Outer rotor body of a 14-pole servo motor that drives a screw at 3,025 rpm. Heights run forward from its rear face.

- Two bearings, Ø32 (outer rings 28.2 inside), at 6.2 to 20.2; their fit must hold up to 90 °C. A ring with male thread 33 × 0.5 clamps them from behind, threaded from 1.8 to 5.2.
- Drive disc on the rear face: pilot Ø33.18 × 1.1, four M2.5 screws at 45° on a 38 mm circle.
- Fourteen magnets, 18° wide, Ø41 outside and Ø38.8 inside, at 24.2 to 46.2. The bell returns their flux.
- Code ring 44.6 / 39.2 on the front rim, at 46.2.
- Fixed coils start at 22.1, inside the magnets.
- Room: Ø48.4, and Ø45.8 from 33.7 on.
- 0.75 N m, 315 N thrust, low inertia.
- 1,000 a year.

The bell must carry flux and hold steel bearings when hot. One piece of mild steel S235 does both, because the seat grows as the bearings do. It is turned, its ears are milled, and it is zinc plated.

Around the magnets the wall is 1.8 mm. Half a magnet's width, 3 mm, sends its flux through it, so even 1 T in the gap gives only 1.7 T in the wall. The outside is then 44.6 mm and clears the 45.8 mm bore by 0.6 mm.

Over the bearings the bell narrows to 34.8 mm to save inertia. That leaves 1.4 mm of wall at the seat and 0.8 mm at the thread's relief. A 1.2 mm web with a 29.4 mm bore stops the outer rings and stays 0.7 mm clear of the coils.

Seat, thread and the 33.2 mm mouth for the disc's pilot are cut in one chucking, so the screw runs true to the bearings. Four ears, 3 mm thick, take the screws with less mass than a full flange.

The model, in CadQuery:

```python
"""Rotor bell."""

import math
import cadquery as cq

EDGE = 0.3  # broken edges
M2_5 = (2.5, 0.45)
CLAMP_THREAD = (33, 0.5)
BEARING_D = 32
BEARING_W = 7
CLAMP_BORE = 29.4
BELL_Z = 7.8
CARRIER_Z = 28
RIM_Z = 54
BEARING_Z = [CARRIER_Z - 2 * BEARING_W, CARRIER_Z - BEARING_W]
ROTOR_D, ROTOR_BORE, BELL_L, BELL_WAIST_D, BELL_WEB = 44.6, 41, RIM_Z - BELL_Z, 34.8, 1.2
BELL_SEAT, BELL_SEAT_AT, BELL_WEB_AT = BEARING_D - 0.01, BEARING_Z[0] - 0.1 - BELL_Z, CARRIER_Z - BELL_Z  # 32 M6
BELL_MOUTH, BELL_MOUTH_L, BELL_RELIEF_W = 33.2, 1.4, 1.5  # centres the drive disc; the thread's relief is as wide
EARS, EAR_CIRCLE, EAR_R, EAR_ROOT_D, EAR_FILLET, BELL_EAR_T = 4, 38, 2.6, 35, 3.5, 3  # ears weigh less than a flange


def polar(radius, angle):
    return radius * math.cos(math.radians(angle)), radius * math.sin(math.radians(angle))


def revolved(points):
    """A solid round the z axis, from the (diameter, height) points of its half section."""
    return cq.Workplane("XZ").polyline([(d / 2, z) for d, z in points]).close().revolve(360, (0, 0, 0), (0, 1, 0))


EAR_HOLES = [polar(EAR_CIRCLE / 2, 45 + 360 / EARS * k) for k in range(EARS)]


def ears_outline():
    """Where bell and drive disc are screwed together."""
    root, ear = EAR_ROOT_D / 2, EAR_CIRCLE / 2
    to_root, to_ear = root + EAR_FILLET, EAR_R + EAR_FILLET  # from the fillets' centres
    spread = math.degrees(math.acos((to_root**2 + ear**2 - to_ear**2) / (2 * to_root * ear)))

    def fillet_end(hole, angle):
        centre = polar(to_root, angle)
        return tuple(h + (c - h) * EAR_R / to_ear for h, c in zip(hole, centre))

    step = 360 / EARS
    outline = cq.Workplane("XY").moveTo(*polar(root, 45 - step + spread))
    for k, hole in enumerate(EAR_HOLES):
        angle = 45 + step * k
        outline = (
            outline.threePointArc(polar(root, angle - step / 2), polar(root, angle - spread))
            .tangentArcPoint(fillet_end(hole, angle - spread), relative=False)
            .threePointArc(polar(ear + EAR_R, angle), fillet_end(hole, angle + spread))
            .tangentArcPoint(polar(root, angle + spread), relative=False)
        )
    return outline.close()


web_top, relief = BELL_WEB_AT + BELL_WEB, BELL_SEAT_AT - BELL_RELIEF_W
outside = revolved([(0, 0), (BELL_WAIST_D, 0), (BELL_WAIST_D, BELL_WEB_AT), (ROTOR_D, BELL_WEB_AT), (ROTOR_D, BELL_L), (0, BELL_L)])
inside = revolved([(0, 0), (BELL_MOUTH + 2 * EDGE, 0), (BELL_MOUTH, EDGE), (BELL_MOUTH, BELL_MOUTH_L), (CLAMP_THREAD[0], BELL_MOUTH_L),
                   (CLAMP_THREAD[0], relief), (BELL_MOUTH, relief), (BELL_MOUTH, BELL_SEAT_AT), (BELL_SEAT + 2 * EDGE, BELL_SEAT_AT),
                   (BELL_SEAT, BELL_SEAT_AT + EDGE), (BELL_SEAT, BELL_WEB_AT), (CLAMP_BORE, BELL_WEB_AT), (CLAMP_BORE, web_top),
                   (ROTOR_BORE, web_top), (ROTOR_BORE, BELL_L), (0, BELL_L)])
ear_holes = cq.Workplane("XY").pushPoints(EAR_HOLES).circle(M2_5[0] / 2).extrude(BELL_EAR_T)

bell = ears_outline().extrude(BELL_EAR_T).union(outside).cut(inside).cut(ear_holes)

result = bell
```
